Two wrist axes of a robot are each driven by a servomotor through a pair of equal spur gears. This is the gear on the motor.
- Motor shaft: 20 mm, 36.5 mm long from its shoulder, with a 6 mm key and an M6 thread in its end. A 28 mm washer under the end screw can clamp against the gear.
- Mating gear: module 2, 26 teeth, 18 mm wide, 52 mm away. Its teeth lie from 18.5 to 36.5 mm from the shoulder.
- Torque is 9 Nm for good and 27 Nm at peak, both ways, at up to 4,000 rpm.
- The gear runs in grease in a closed case with 60 mm of room across.
- It must come off with the motor.
- Needed: 1,200 a year.

At peak the teeth carry 27 / 0.026 = 1,040 N. On 17.5 mm of shared width that gives a contact stress of about 715 MPa, too much for soft steel over a long life. So the gear is 16MnCr5, turned, broached, hobbed, case-hardened and ground.

It has 26 teeth of module 2, and its 56 mm tip circle clears the case. The teeth are 18 mm wide and start 19 mm from the shoulder, opposite the mating gear. A hub 34 mm across bridges that distance, so no loose spacer is needed, and it keeps 4.2 mm of wall over the keyway.

The whole length is 37 mm, half a millimetre more than the shaft. The end washer therefore presses on the gear and clamps it against the shoulder. The 20 mm bore slides on, so the gear can be drawn off without force.

CAD program (FreeCAD, mm):

```python
"""Motor pinion."""

import math
import FreeCAD as App
import Part
from FreeCAD import Vector

LEAD_IN = 0.5
Z = Vector(0, 0, 1)

SHAFT_D = 20
KEY_W = 6
HUB_D = 34
HUB_L = 19
MODULE = 2
GEAR_W = 18
DRIVE_TEETH = 26
BACKLASH = 0.06  # of the module, on each gear


def half_tooth(module, teeth, radius):
    """Half the angle that an involute tooth takes at a radius."""
    base = module * teeth / 2 * math.cos(math.radians(20))
    involute = lambda a: math.tan(a) - a
    return (math.pi / 2 - BACKLASH) / teeth + involute(math.radians(20)) - involute(math.acos(min(base / radius, 1)))


def toothed(module, teeth):
    """The outline of a spur gear, with a tooth on +x."""
    pitch, edges = module * teeth / 2, []
    root, tip = pitch - 1.25 * module, pitch + module + 0.05
    radii = [root + 0.35 * module + k * (tip - root - 0.35 * module) / 4 for k in range(5)]
    flank = [(r, half_tooth(module, teeth, r)) for r in radii]
    foot = (root, min(flank[0][1] + min(0.3, 0.1 + 8 / teeth) * module / root, 0.92 * math.pi / teeth))

    def spline(points):
        curve = Part.BSplineCurve()
        curve.interpolate(points)
        return curve.toShape()

    for k in range(teeth):
        turn = 2 * math.pi * k / teeth
        at = lambda r, a: Vector(r * math.cos(a + turn), r * math.sin(a + turn), 0)
        edges += [
            spline([at(r, -a) for r, a in (foot, *flank)]),
            Part.LineSegment(at(tip, -flank[-1][1]), at(*flank[-1])).toShape(),
            spline([at(r, a) for r, a in (*flank[::-1], foot)]),
            Part.LineSegment(at(*foot), at(root, 2 * math.pi / teeth - foot[1])).toShape(),
        ]
    return Part.Face(Part.Wire(edges))


def keyway_depth(d, width):
    """From the axis to the floor of a hub's keyway (DIN 6885)."""
    return round(d) / 2 + {5: 2.3, 6: 2.8, 10: 3.3}[width]


width = HUB_L + GEAR_W
bore_r = SHAFT_D / 2
hub_r = HUB_D / 2
tip_r = MODULE * (DRIVE_TEETH + 2) / 2
c = LEAD_IN

# The half section as (radius, z), with every square outer corner chamfered
section = [
    (bore_r + c, 0), (hub_r - c, 0), (hub_r, c), (hub_r, HUB_L),
    (tip_r - c, HUB_L), (tip_r, HUB_L + c), (tip_r, width - c), (tip_r - c, width),
    (bore_r + c, width), (bore_r, width - c), (bore_r, c),
]
points = [Vector(r, 0, z) for r, z in section]
profile = Part.Face(Part.makePolygon(points + points[:1]))
# Start the revolution in a tooth gap, so that its seam splits no tooth
profile.rotate(Vector(0, 0, 0), Z, 180 / DRIVE_TEETH)
blank = profile.revolve(Vector(0, 0, 0), Z, 360)

gear = blank.common(toothed(MODULE, DRIVE_TEETH).extrude(Z * width))
keyway = Part.makeBox(keyway_depth(SHAFT_D, KEY_W), KEY_W, width, Vector(0, -KEY_W / 2, 0))

result = gear.cut(keyway)
Part.show(result)
```
